A motor's power socket has to be clamped down, and the cable's plug has to snap onto something that holds a 100 N pull at about 100 °C. One part should do both.

Heights are from the motor's flat aluminium top, positions from the socket's centre, with x along the shaft. There is room for 13 mm each way in x and 19 mm in y. M2.5 threads lie at x -5 and 6.2, y ±13.7. The socket's plastic foot is pressed up by a rubber sealing ring, 0.1 mm clear of the aluminium, tops out at 1.7 and has 4.9 mm holes round these threads. Its plinth, 17.6 by 16.8 mm and turned by -45°, rises to 5.6, with a lobe, 10 mm wide to y -10.6, that must allow one way round only. The plug's clips catch under two barbs on the -45° line, up to 3.8 mm wide: tips 18.2 mm apart, undersides at 8.1. The annual need is 20,000.

The pull puts 50 N on each barb. At the hook's narrowest section, 3.4 by 2.4 mm, that bends and stretches it to about 40 MPa. Hot plastic has little strength beyond that. Zinc has, though a lasting pull would make it creep, and it casts hooks and plate in one shot.

The plate is 24 by 36.4 mm and 2.5 mm thick. Its window follows the plinth and lobe with 0.2 mm to spare, so it drops on one way only. Under each barb the window is widened, and blades of the mould's core rise through it to form the barbs' undersides. That saves two slides.

Four bosses, 1.7 mm high, pass through the foot's holes and stand on the aluminium. The screws therefore clamp metal on metal, and the plastic can't let them go slack. Hot zinc creeps under their heads too, so they need thread lock to keep them from turning out. Beside the window the plate's long sides thin to 0.8 mm, but each hook has a screw within 7 mm. Nickel plating protects it.

The screw pockets are 5.5 mm wide, which clears the 4.5 mm screw heads and leaves a wall of 0.5 mm between the window's lobe and the pocket at x -5, y -13.7. Pockets of 6.5 mm would leave only 0.03 mm there, which zinc can't fill. The casting shrinks onto the core that forms the window, and upright walls wouldn't let go of it. They therefore have 1° of draft and open downward, from 0.2 mm of play round the plinth at the plate's top to 0.24 mm at its underside.

The part in OpenSCAD (millimetres):

```openscad
// Latch plate.

$fn = 96;
eps = 0.01;

CAST_DRAFT = 2;
SHUT_OFF_DRAFT = 3;
WINDOW_DRAFT = 1;  // the window opens downward, to let go of the core
SOCKET_TURN = -45;
LATCH_L = 24;
LATCH_W = 36.4;
LATCH_R = 3;
LATCH_Z = 1.7;
LATCH_T = 2.5;
LATCH_EDGE_R = 0.3;
LATCH_SCREW_X = [-5, 6.2];
LATCH_SCREW_Y = 13.7;
LATCH_SINK_D = 5.5;
LATCH_SINK_H = 1;  // the pockets leave a wall of 0.5 to the window's lobe
LATCH_HOLE = 2.8;
LATCH_BOSS_D = 4.6;
HOOK_X = 10.4;
HOOK_T = 2.5;
HOOK_W = 3.8;
HOOK_H = 6.7;
BARB = 1.3;
BARB_H = 2.8;
PLINTH_L = 17.6;
PLINTH_W = 16.8;
PLINTH_R = 3;
PLINTH_GAP = 0.2;
KEY_L = 10;
KEY_Y = 10.6;
KEY_FILLET = 1;

foot = LATCH_Z + LATCH_T;

function slope(length, angle) = length * tan(angle);
function polar(r, a) = r * [cos(a), sin(a)];

module rounded_rectangle(l, w, r) {
    offset(r = r) square([l - 2 * r, w - 2 * r], center = true);
}

module at_screws() {
    for (x = LATCH_SCREW_X, j = [-1, 1])
        translate([x, j * LATCH_SCREW_Y, 0]) children();
}

// The plate without its openings: drafted sides and a rounded top edge.
module latch_body() {
    z = LATCH_T - LATCH_EDGE_R;
    x = LATCH_R - slope(z, CAST_DRAFT) - LATCH_EDGE_R / cos(CAST_DRAFT);
    steps = 16;
    edge = [for (i = [0:steps])
        [x, z] + polar(LATCH_EDGE_R, CAST_DRAFT + (90 - CAST_DRAFT) * i / steps)];
    translate([0, 0, LATCH_Z])
        hull()
            for (i = [-1, 1], j = [-1, 1])
                translate([i * (LATCH_L / 2 - LATCH_R), j * (LATCH_W / 2 - LATCH_R), 0])
                    rotate_extrude()
                        polygon(concat([[0, 0], [LATCH_R, 0]], edge, [[0, LATCH_T]]));
}

// A convex part of the window, which widens as it sinks.
module window_prism() {
    hull() {
        linear_extrude(eps) offset(delta = slope(foot, WINDOW_DRAFT)) children();
        translate([0, 0, foot]) linear_extrude(eps) children();
    }
}

// The fillet in an inner corner of the window, between two directions from its centre.
module window_fillet(centre, from, to) {
    r = KEY_FILLET - PLINTH_GAP;
    translate(centre)
        difference() {
            linear_extrude(foot + eps)
                polygon([[0, 0], polar(1.5 * r, from), polar(1.5 * r, to)]);
            translate([0, 0, -eps])
                cylinder(h = foot + 3 * eps, r1 = r - slope(foot, WINDOW_DRAFT), r2 = r);
        }
}

// The opening for the plinth, widened under each barb.
// Its lobe lets the latch plate on one way only.
module latch_window() {
    more = PLINTH_GAP;
    window_prism()
        rotate(SOCKET_TURN)
            rounded_rectangle(PLINTH_L + 2 * more, PLINTH_W + 2 * more, PLINTH_R + more);
    window_prism()
        translate([0, -KEY_Y / 2 - 1])
            rounded_rectangle(KEY_L + 2 * more, KEY_Y - 2 + 2 * more, 2 + more);
    window_prism()
        rotate(SOCKET_TURN) square([2 * HOOK_X, HOOK_W], center = true);

    // beside the lobe; the opening under a barb takes in the corner on the other side
    side_x = -KEY_L / 2 - KEY_FILLET;
    side_y = (side_x * sin(SOCKET_TURN) - PLINTH_W / 2 - KEY_FILLET) / cos(SOCKET_TURN);
    window_fillet([side_x, side_y], 0, 90 + SOCKET_TURN);

    // below the lobe, on both sides of the plinth's rounded corner
    u = PLINTH_L / 2 - PLINTH_R;
    v = -PLINTH_W / 2 + PLINTH_R;
    corner_x = u * cos(SOCKET_TURN) - v * sin(SOCKET_TURN);
    corner_y = u * sin(SOCKET_TURN) + v * cos(SOCKET_TURN);
    lean = acos((corner_y + KEY_Y + KEY_FILLET) / (PLINTH_R + KEY_FILLET));
    reach = (PLINTH_R + KEY_FILLET) * sin(lean);
    window_fillet([corner_x + reach, -KEY_Y - KEY_FILLET], 90, 90 + lean);
    window_fillet([corner_x - reach, -KEY_Y - KEY_FILLET], 90 - lean, 90);
}

// A drafted upright on the latch plate, between two distances from the socket's middle.
module hook_block(inner, outer, height) {
    h = height + 2 * eps;
    inset = slope(h, SHUT_OFF_DRAFT);
    translate([(inner + outer) / 2, 0, foot - eps])
        linear_extrude(h, scale = [1 - 2 * inset / (outer - inner), 1 - 2 * inset / HOOK_W])
            square([outer - inner, HOOK_W], center = true);
}

module latch_hook() {
    top = foot + HOOK_H;
    back = HOOK_X + HOOK_T;
    side = [
        [HOOK_X, foot],
        [HOOK_X + eps, foot - eps],
        [back + 1, foot - eps],
        [back + 1, top - 1.9],
        [back - 0.9, top],
        [HOOK_X + 0.2, top],
        [HOOK_X - BARB + 0.05, top - BARB_H + 0.8],
        [HOOK_X - BARB, top - BARB_H],
        [HOOK_X - slope(HOOK_H - BARB_H, CAST_DRAFT), top - BARB_H]
    ];
    intersection() {
        rotate([90, 0, 0])
            linear_extrude(2 * HOOK_W, center = true) polygon(side);
        hook_block(HOOK_X - 2 * BARB, back, HOOK_H);
    }
}

difference() {
    union() {
        difference() {
            latch_body();
            latch_window();
        }
        for (a = [0, 180])
            rotate(SOCKET_TURN + a) latch_hook();
        at_screws()  // stands on the body
            cylinder(h = LATCH_Z + eps, r1 = LATCH_BOSS_D / 2 - 0.08, r2 = LATCH_BOSS_D / 2);
    }
    at_screws() {
        translate([0, 0, -eps])
            cylinder(h = foot + eps, r1 = LATCH_HOLE / 2, r2 = LATCH_HOLE / 2 + 0.15);
        translate([0, 0, foot - LATCH_SINK_H])
            cylinder(h = LATCH_SINK_H + eps, r1 = LATCH_SINK_D / 2 - 0.1, r2 = LATCH_SINK_D / 2);
    }
}
```
